This is the seat on top of a welded pedestal, from which a welding robot can be unbolted. From below it is welded to a 200 mm square tube and to four 15 mm gussets, one in the middle of each side, which reach 172 mm from the centre. From above, the robot's 360 mm square base rests on four 90 mm square corner pads and otherwise stays at least 5 mm above the seat, with M16 screws on a 300 mm square that reach 17 mm below the seat, and two 8 mm dowels at (150, 110) and (−150, −110) from the centre that go 8 mm deep. The joint must stay flat and carry a tilt of 2,500 N m; we build 300 a year.

Welding will pull any plate out of flat, so the seat is machined afterwards. I start from 20 mm S235, laser-cut to 360 mm square to match the base, and skim 1 mm off the top once the pedestal is welded. The base touches only at its corner pads, so a 180 mm circle in the middle stays as rolled.

The 19 mm that remain take the full 17 mm of screw in through threads. In a tilt the two far screws pull at 180 + 150 = 330 mm and share 2,500 / 0.33 = 7.6 kN, which is little for M16.

Threads and the two dowel holes are also made after welding, so that they keep their places. Four 8 mm holes vent the closed tube below. The corners have 20 mm radius, and both outer edges are chamfered 0.5 mm for the paint.

The model, in CadQuery:

```python
"""Top plate."""

import cadquery as cq

LEAD = 0.5  # lead-in chamfer


def corners(dx, dy):
    return [(i * dx / 2, j * dy / 2) for i, j in ((1, 1), (-1, 1), (-1, -1), (1, -1))]


PLATE_T = 20
TOP_W, TOP_CORNER, TOP_SKIM, TOP_ISLAND = 360, 20, 1, 180  # the top is skimmed round an island after welding
VENTS, VENT_D = corners(100, 100), 8
BASE_BOLTS, BASE_BOLT_D = corners(300, 300), 16
BASE_PIN_HOLES, BASE_PIN_D = corners(300, 220), 8
BASE_PINS = BASE_PIN_HOLES[::2]


top = cq.Workplane("XY", origin=(0, 0, PLATE_T - TOP_SKIM))
plate = (
    cq.Workplane("XY")
    .box(TOP_W, TOP_W, PLATE_T - TOP_SKIM, centered=(True, True, False))
    .edges("|Z").fillet(TOP_CORNER)
    .faces("<Z or >Z").edges().chamfer(LEAD)
)
plate = plate.union(top.circle(TOP_ISLAND / 2).extrude(TOP_SKIM))
plate = plate.cut(cq.Workplane("XY").pushPoints(VENTS).circle(VENT_D / 2).extrude(PLATE_T))
plate = plate.cut(top.pushPoints(BASE_BOLTS).circle(BASE_BOLT_D / 2).extrude(-PLATE_T))
plate = plate.cut(top.pushPoints(BASE_PINS).circle(BASE_PIN_D / 2).extrude(-BASE_PIN_D))

result = plate
```
